A 310 mm wheel runs on two bearings, 12 × 32 × 10, set flush in the ends of a 72 mm wide hub. Its fixed axle goes between two fork blades whose inner faces are 92 mm apart, each 4 mm thick with an 8.5 mm hole on the wheel's axis. Spacers on both sides fill the room between bearings and blades, and another separates the inner rings.

At a clod the tyre takes 330 N upward and 200 N sideways at the ground. The wheel must come out for a puncture without spreading the fork. Wet soil is normal, and two axles a year are wanted.

To drop out between the blades, the axle must be no longer than the gap. It is 91.6 mm long and has an M8 thread in each end for a screw through the blade. Being 0.4 mm short, it lets the screws clamp the spacers and inner rings, not the axle's own ends.

The side push tilts the wheel: 200 × 155/92 = 337 N at a blade, plus 165 N of weight. At the bearing, 15 mm further in, that is 7.5 N m. The threads are 16 mm deep and reach this point, so the section is a 12 mm bar with an 8 mm hole, and the stress is about 55 MPa.

At 11.97 mm it slides into the bearings. Plating or paint would spoil that fit, so it is stainless. Grade 303 turns and taps easily. It is cut from bar, one end after the other, with 0.5 mm chamfers to lead it in.

The model, in FreeCAD:

```python
"""Tail axle."""

import FreeCAD as App
import Part
from FreeCAD import Vector

LEAD_IN = 0.5
FORK_D = 16
FORK_R = 54
FORK_GAP = 2 * FORK_R - FORK_D
TAIL_AXLE_D = 11.97
TAIL_AXLE_L = FORK_GAP - 0.4
TAIL_AXLE_TAPPED = 16
Z = Vector(0, 0, 1)


def rod(d, length, at=Vector(0, 0, 0), way=Z):
    return Part.makeCylinder(d / 2, length, at, way)


def turned(points):
    """A profile of (radius, z) revolved about z."""
    corners = [Vector(x, 0, z) for x, z in points]
    profile = Part.Face(Part.makePolygon(corners + corners[:1]))
    return profile.revolve(Vector(0, 0, 0), Z, 360)


r, c = TAIL_AXLE_D / 2, LEAD_IN
axle = turned([(0, 0), (r - c, 0), (r, c), (r, TAIL_AXLE_L - c), (r - c, TAIL_AXLE_L), (0, TAIL_AXLE_L)])
axle = axle.cut(rod(8, TAIL_AXLE_TAPPED))
axle = axle.cut(rod(8, TAIL_AXLE_TAPPED, Vector(0, 0, TAIL_AXLE_L), -Z))

result = axle
Part.show(result)
```
